A sliding steel case has to touch the earthed roof of its bay through a small spring contact. Two go on each case, so 400,000 a year.

The contact sits on the case's 0.8 mm cover. Take the midpoint between two slots in that cover as datum. Each slot runs from 7.0 to 8.3 mm out from the datum along the sliding direction and is 5 mm wide across it. The roof is 1 mm above the cover. It slides over the contact in both directions at each swap, and the contact must not snag. It carries no working current and holds no weight. It must go in from above without tools and stay put when the case is out of the bay. Dry indoor air, warm from electronics.

An arch of phosphor bronze, 0.1 mm thick and 4.2 mm wide, rises 2 mm, so the roof presses it down by 1 mm. Treated as a beam on feet 14.4 mm apart that turn freely, it gives 48EI/L³ = 0.6 N/mm, hence about 0.6 N and 320 MPa. But the sheet over the toes keeps the feet from turning. With both ends held fast it is 192EI/L³ = 2.5 N/mm, hence up to about 2.5 N and 640 MPa. Spring-temper strip, which yields near 700 MPa, still bears that, with little in hand.

Both flanks slope gently, so the roof rides up from either side. The arch spreads as it flattens, and the legs have room for that in the slots.

The feet turn outward and reach 0.5 mm under the sheet beyond each slot. They are formed 0.15 mm higher than the sheet's underside, so the clip grips when free. It is stamped in a progressive die; the small bends have a 0.3 mm inside radius, three thicknesses.

The part in OpenSCAD (millimetres):

```openscad
// Top clip. An arch that stands on the cover between two slots and spreads as it is pressed; its feet press up under the cover.

$fn = 96;

T = 0.8;  // the cover's sheet
CLIP_W = 4.2;
CLIP_T = 0.1;
CLIP_H = 2;
CLIP_SPAN = 7;
CLIP_SLOT = 1.3;
CLIP_HOOK = 0.5;
CLIP_SET = 0.15;

BEND_R = 0.35;
CROWN_R = 4;
ARC_STEPS = 16;

foot = CLIP_SET - T - CLIP_T / 2;
toe = CLIP_SPAN + CLIP_SLOT + CLIP_HOOK;
leg = [[CLIP_SPAN + 0.2, CLIP_T / 2], [CLIP_SPAN + 0.6, foot], [toe + 1, foot]];
top = [0, CLIP_H + CLIP_T];

function unit(v) = v / norm(v);

// Arc of radius r that rounds the corner p between a and b
function fillet(a, p, b, r) =
    let (
        u = unit(a - p),
        v = unit(b - p),
        half = acos(u * v) / 2,
        mid = unit(u + v),
        centre = p + mid * r / sin(half),
        facing = atan2(-mid.y, -mid.x),
        sweep = sign(cross(u, v)) * (90 - half)
    )
    [for (i = [0 : ARC_STEPS])
        let (angle = facing + sweep * (1 - 2 * i / ARC_STEPS))
        centre + r * [cos(angle), sin(angle)]];

function mirrored(points) =
    [for (i = [len(points) - 1 : -1 : 0]) [-points[i].x, points[i].y]];

// The clip's centreline, closed by a loop well below the feet
module centreline() {
    // Bends of the legs, then the crown of the arch
    bends = concat(
        fillet(top, leg[0], leg[1], BEND_R),
        fillet(leg[0], leg[1], leg[2], BEND_R),
        [leg[2], [toe + 1, -10]]
    );
    crown = fillet([-leg[0].x, leg[0].y], top, leg[0], CROWN_R);
    polygon(concat(mirrored(bends), crown, bends));
}

// A band of the strip's thickness, trimmed to the toes
module outline() {
    intersection() {
        difference() {
            offset(delta = CLIP_T / 2) centreline();
            offset(delta = -CLIP_T / 2) centreline();
        }
        square([2 * toe, 10], center = true);
    }
}

rotate([90, 0, 90])
    linear_extrude(height = CLIP_W, center = true)
        outline();
```
